- End stop for the panning movement of a water cannon. Datum: the pan axis, and the top face of the fixed housing.
- It sits on a turning stainless collar, 88 mm across.
- A 6 mm deck plate lies on the housing, with a 93 mm hole round the collar. A notch in the hole's edge reaches out to a radius of 55.6 mm; its ends, 62° either side of straight ahead, are cut to fit the lug.
- A fixed ring covers the notch from above, so the room is 6 mm high.
- The collar can sink by 0.2 mm. After that, 1 mm must remain above the housing.
- A stalled drive pushes with 130 N·m.
- Wet, outdoors. 60 a year.

The stop has to work inside the thickness of the deck, so it is a flat tooth: 4 mm stainless 304, laser-cut and welded to the collar. It sits 1.2 mm above the housing, which leaves 1 mm when the collar sinks and 0.8 mm under the ring.

The tooth reaches from the collar out to a radius of 55 mm, just inside the notch. It tapers from about 15 mm at the root to a round tip of radius 3, so most metal is where it bends.

The drive's 130 N·m acts at about 50 mm, which makes 2.6 kN. With 6 mm of lever at the root, the stress is 2,600 × 6 / (4 × 15² / 6) = 104 MPa.

The inner edge follows the collar's curve. Welds run along the flanks and on top, so the underside stays flat. The seam on top is dressed flush with the tooth, because a bead more than 0.8 mm high would jam against the ring.

The model, in OpenSCAD:

```openscad
// Pan lug. Meets the ends of a notch in the main deck, two degrees beyond the range.
//
// The z axis is the pan axis; z = 0 is the lug's underside, 1.2 mm above the housing's top face.

$fn = 96;

SPIGOT_COLLAR = 88;
STOP_ROOT = 9;
STOP_TIP = 3;
PAN_LUG_R = 52;
PAN_LUG_T = 4;
CORNER_R = 0.5;

module lug_plan(reach, root = STOP_ROOT) {
    hull() {
        translate([SPIGOT_COLLAR / 2 - 5, 0]) circle(r = root);
        translate([reach, 0]) circle(r = STOP_TIP);
    }
}

linear_extrude(height = PAN_LUG_T)
    offset(r = CORNER_R) offset(delta = -CORNER_R)
        difference() {
            lug_plan(PAN_LUG_R);
            circle(d = SPIGOT_COLLAR, $fn = 360);
        }
```
